For the rear hatch of a mobile robot we need the plate that shows its identity, ratings and load limits, legible for the machine's whole life. The hatch is ABS, 3.1 mm thick, and its flat face leaves 220 x 74 mm. Four blind rivets, 2.4 mm with 5 mm heads, hold the plate at ±56.5 mm across and ±30 mm up from its centre. The robot works indoors between 5 and 40 °C and is wiped with cleaning agents. 500 plates are needed a year.

Painted aluminium 5052 keeps its face under cleaning agents and does not rust at the edges. At 500 a year a laser cuts the blank and its holes in one go, with no tool to pay for.

A blank plate would lack the identity, ratings and load limits that it is there to show. After painting they are laser-engraved through the paint to the metal, since print on the paint can wear off under the cloth. The letters stand out pale against the blue paint, even if a cleaning agent dulls the bare metal. The ten lines are:

- the maker's name and address, on two lines
- "Low-profile pallet transport AMR"
- the serial number and year of construction, which the laser takes from a list
- "48 V DC, 55 A, 315 kg with battery"
- "Load 500 kg at most"
- "Load's centre off the deck's middle, at most"
- "150 mm, up to 800 mm above the floor"
- "100 mm, up to 1000 mm"
- "50 mm, up to 1200 mm"

Capitals and figures are 3 mm high and the lines 5 mm apart, so the text is 9 × 5 + 3 = 48 mm high and fits in the 60 − 5 = 55 mm between the upper and lower rivets' heads. The longest of the set lines has 44 characters of about 2.2 mm, or 97 mm. The CE mark, 5 mm high, stands to the right of the last two lines, which are short.

The plate is 123 x 70 mm, which puts 5 mm of metal outside the rivets' centres. Corners of 4 mm leave nothing to catch a cloth. It can be thin, 0.76 mm, because the hatch backs it everywhere.

The hatch grows more with heat than the plate: (80 − 23) × 10⁻⁶ × 113 mm × 20 K = 0.13 mm between the rivets. The holes are therefore 3.1 mm for 2.4 mm rivets, so the plate can slip: it does not hold the hatch back in the heat, nor buckle in the cold, when the hatch shrinks more than the plate. The 5 mm heads still cover them.

CAD program (CadQuery, mm):

```python
"""Type plate."""

import cadquery as cq


def grid(xs, ys):
    return [(x, y) for y in ys for x in xs]


TYPE_PLATE, TYPE_PLATE_Z = (123, 70, 0.76), 129
TYPE_RIVETS = grid((-56.5, 56.5), (TYPE_PLATE_Z - 30, TYPE_PLATE_Z + 30))


def moved(points, by):
    return [(x + by[0], y + by[1]) for x, y in points]


plate = (
    cq.Workplane("XY")
    .box(*TYPE_PLATE, centered=(True, True, False))
    .edges("|Z")
    .fillet(4)
    # the text is engraved through the paint alone, and leaves the metal whole
    .faces(">Z")
    .workplane(origin=(0, 0, 0))
    .pushPoints(moved(TYPE_RIVETS, (0, -TYPE_PLATE_Z)))
    .hole(3.1)  # lets the hatch grow with heat
)

result = plate
```
